Two 32008 taper roller bearings share a 40 mm journal in the hub of a robot's levelling lever. The wide faces of their inner rings look at each other, 32 mm apart, inside a 68 mm bore. A part is needed that keeps this distance while an M8 screw at the shaft's end clamps both rings with about 17 kN. It sits in grease and does not turn on the journal; 300 a year.

The part is a plain sleeve in compression, so it is turned from hollow bar in C45 and needs no coating in grease. Its length is the 32 mm asked for.

The bore is 40.2 mm. It slides over the journal without effort and leaves the fit to the bearings. The outside is 50 mm, which stays far from the hub's 68 mm bore and gives the rings a wall of 4.9 mm to bear on.

The sleeve has 0.8 mm chamfers at all edges, and the rings have corners of 1 mm at their bores, so they touch from 42 mm outward. Each end still has π/4 x (48.4² - 42²) = 454 mm² of contact. The screw's 17 kN then presses with 37 MPa, far below what the steel bears, so the distance holds. Both ends are alike, and the part cannot be fitted the wrong way round.

The model, in build123d:

```python
"""Hub spacer."""

import math
from collections import namedtuple
from build123d import *

STOCK = 3
LEAD = 1
SINK = 2.24  # head of an ISO 10642 screw, in diameters
METRIC = {3: (0.5, 5.5, 2.5, 3.4, 6.5), 4: (0.7, 7, 3, 4.5, 8), 5: (0.8, 8.5, 4, 5.5, 10), 6: (1, 10, 5, 6.6, 11), 8: (1.25, 13, 6, 9, 15),
          10: (1.5, 16, 8, 11, 18), 12: (1.75, 18, 10, 13.5, 20), 16: (2, 24, 14, 17.5, 26), 20: (2.5, 30, 17, 22, 33)}
PIN_D = 50
EYE_BEARING = (40, 68, 19, 14.5)
HUB_SPREAD = 32  # between the inner rings of the hub's two bearings
X = Vector(1, 0, 0)
Y = Vector(0, 1, 0)


def facing(at, up):
    """A place whose z points along up."""
    return Plane(at, Y if abs(Vector(up).X) > 0.9 else X - Vector(up) * Vector(up).X, up).location


def oblong(width, height, r=0, u=0, v=0):
    return [(u + a * width / 2, v + b * height / 2, r) for a, b in ((-1, -1), (1, -1), (1, 1), (-1, 1))]


def outline(corners):
    """A face through corners (u, v) or (u, v, radius)."""
    if sum(a[0] * b[1] - b[0] * a[1] for a, b in zip(corners, [*corners[1:], corners[0]])) < 0:
        corners = corners[::-1]
    points, bends = [Vector(*c[:2]) for c in corners], []
    for before, at, after, corner in zip([points[-1], *points], points, [*points[1:], points[0]], corners):
        if corner[2:] and corner[2]:
            a, b, r = (before - at).normalized(), (after - at).normalized(), corner[2]
            half = math.radians(a.get_angle(b)) / 2
            bends.append([at + a * (r / math.tan(half)), at + (a + b).normalized() * (r / math.sin(half) - r), at + b * (r / math.tan(half))])
        else:
            bends.append([at])
    edges = []
    for bend, following in zip(bends, [*bends[1:], bends[0]]):
        if len(bend) == 3:
            edges.append(Edge.make_three_point_arc(*bend))
        if (bend[-1] - following[0]).length > 1e-6:
            edges.append(Edge.make_line(bend[-1], following[0]))
    return Face(Wire(edges))


def prism(corners, low, high, plane=Plane.XY, taper=0):
    face, way = plane.offset(low) * outline(corners), plane.z_dir * (high - low)
    return Solid.extrude_taper(face, way, taper) if taper else Solid.extrude(face, way)


def turned(profile, place=Location()):
    """A profile of (radius, z) corners, revolved about the z of its place."""
    return Solid.revolve(Plane.XZ * outline(profile), 360, Axis.Z).move(place)


def stepped(start, outside, inside=(), chamfer=0.8):
    """The profile of a turned piece, from its diameters, each with the z where it ends. Outer corners get a lead-in."""
    def stairs(steps):
        points = []
        for (d, z), (before, at) in zip(steps, [(None, start), *steps]):
            slight = before is not None and abs(d - before) < 0.5
            if slight and d > before:
                points[-1] = (before / 2, at - 2)
            points += [(d / 2, at + 2 * (slight and d < before)), (d / 2, z)]
        return points
    points = [Vector(p) for p in stairs(outside) + stairs(inside or [(0, outside[-1][1])])[::-1]]
    profile = []
    for k, (before, at, after) in enumerate(zip([points[-1], *points], points, [*points[1:], points[0]])):
        a, b = before - at, after - at
        size, drilled = min(chamfer, 0.4 * a.length, 0.4 * b.length), k >= 2 * len(outside) and at.X < 10
        profile += [at + a.normalized() * size, at + b.normalized() * size] if not drilled and b.normalized().cross(a.normalized()).Z > 0.9 else [at]
    return [(p.X, p.Y) for p in profile]


def ring(outside, inside, z0, z1):
    return turned([(inside / 2, z0), (outside / 2, z0), (outside / 2, z1), (inside / 2, z1)])


def round_bar(d, at, along, length):
    return Solid.make_cylinder(d / 2, length, Plane(facing(at, along)))


def slot(x, length, width, z0, z1):
    with BuildPart() as part:
        with BuildSketch(Plane((x, 0, z0))):
            SlotOverall(length, width)
        extrude(amount=z1 - z0)
    return part.part


Pad = namedtuple("Pad", "at up d high inner", defaults=(STOCK + 1, 0))  # a round face; inner: what is already open
Land = namedtuple("Land", "at up length width high", defaults=(STOCK + 1,))  # an oblong face
Rebate = namedtuple("Rebate", "at up d inner high")  # a ring-shaped face, with the walls beside it
Seat = namedtuple("Seat", "at up d depth cored lead", defaults=(0, LEAD))  # a bore; cored: the hole that is there before
Drilled = namedtuple("Drilled", "at up d depth head_d head_depth", defaults=(0, 0))
Sunk = namedtuple("Sunk", "at up size depth")  # for an ISO 10642 screw
Reamed = namedtuple("Reamed", "at up d depth")
Tapped = namedtuple("Tapped", "at up d depth pitch", defaults=(0,))
Keyseat = namedtuple("Keyseat", "at up length width depth turn", defaults=(0,))
Slit = namedtuple("Slit", "at up length width across")  # sawn square to up, from its closed end toward -x


def pitch_of(hole):
    return hole.pitch or METRIC[hole.d][0]


def pilot_of(hole):
    """Diameter and depth of the hole that is drilled before the tap or reamer."""
    if isinstance(hole, Reamed):
        return hole.d - 0.3, hole.depth
    return round(hole.d - pitch_of(hole) + 0.01, 1), hole.depth + 3 * pitch_of(hole)


def removed_by(cut):
    place = facing(cut.at, cut.up)
    if isinstance(cut, Land):
        return place * prism(oblong(cut.length, cut.width, 10), 0, cut.high)
    if isinstance(cut, Keyseat):
        return place * Rot(0, 0, cut.turn) * slot(0, cut.length, cut.width, -cut.depth, 1)
    if isinstance(cut, Rebate):
        return place * ring(cut.d, cut.inner, 0, cut.high)
    if isinstance(cut, Slit):
        return place * prism(oblong(cut.length, cut.across, u=-cut.length / 2), -cut.width / 2, cut.width / 2)
    if isinstance(cut, Sunk):
        r, head = METRIC[cut.size][3] / 2, SINK * cut.size / 2
        return turned([(0, 0), (head, 0), (r, r - head), (r, -cut.depth), (0, -cut.depth)], place)
    r = cut.d / 2
    if isinstance(cut, Pad):
        return round_bar(cut.d, cut.at, cut.up, cut.high)
    if isinstance(cut, Seat):
        mouth = [(r + cut.lead, 0), (r, -cut.lead)] if cut.lead else [(r, 0)]
        return turned([(0, 0), *mouth, (r, -cut.depth), (0, -cut.depth)], place)
    if isinstance(cut, Drilled):
        mouth = [(cut.head_d / 2, 0), (cut.head_d / 2, -cut.head_depth), (r, -cut.head_depth)] if cut.head_d > cut.d else [(r, 0)]
        return turned([(0, 0), *mouth, (r, -cut.depth), (0, -cut.depth)], place)
    if isinstance(cut, Reamed):
        return round_bar(cut.d, cut.at, -cut.up, cut.depth)
    d, depth = pilot_of(cut)
    return turned([(0, 0), (r, 0), (r, -cut.depth), (d / 2, -cut.depth), (d / 2, -depth), (0, -depth)], place)


def machine(cuts):
    """Cuts the features from the part that is being built: faces, then bores, then holes."""
    for kinds in ((Pad, Land, Rebate), (Seat, Keyseat, Slit), (Drilled, Sunk, Reamed, Tapped)):
        if tools := [removed_by(cut) for cut in cuts if isinstance(cut, kinds)]:
            add(tools, mode=Mode.SUBTRACT)


HUB_SPACER = stepped(0, [(PIN_D, HUB_SPREAD)], [(EYE_BEARING[0] + 0.2, HUB_SPREAD)])
profile = HUB_SPACER
cuts = ()

with BuildPart() as piece:
    revolve(Plane.XZ * outline(profile), Axis.Z)
    machine(cuts)

result = piece.part
```
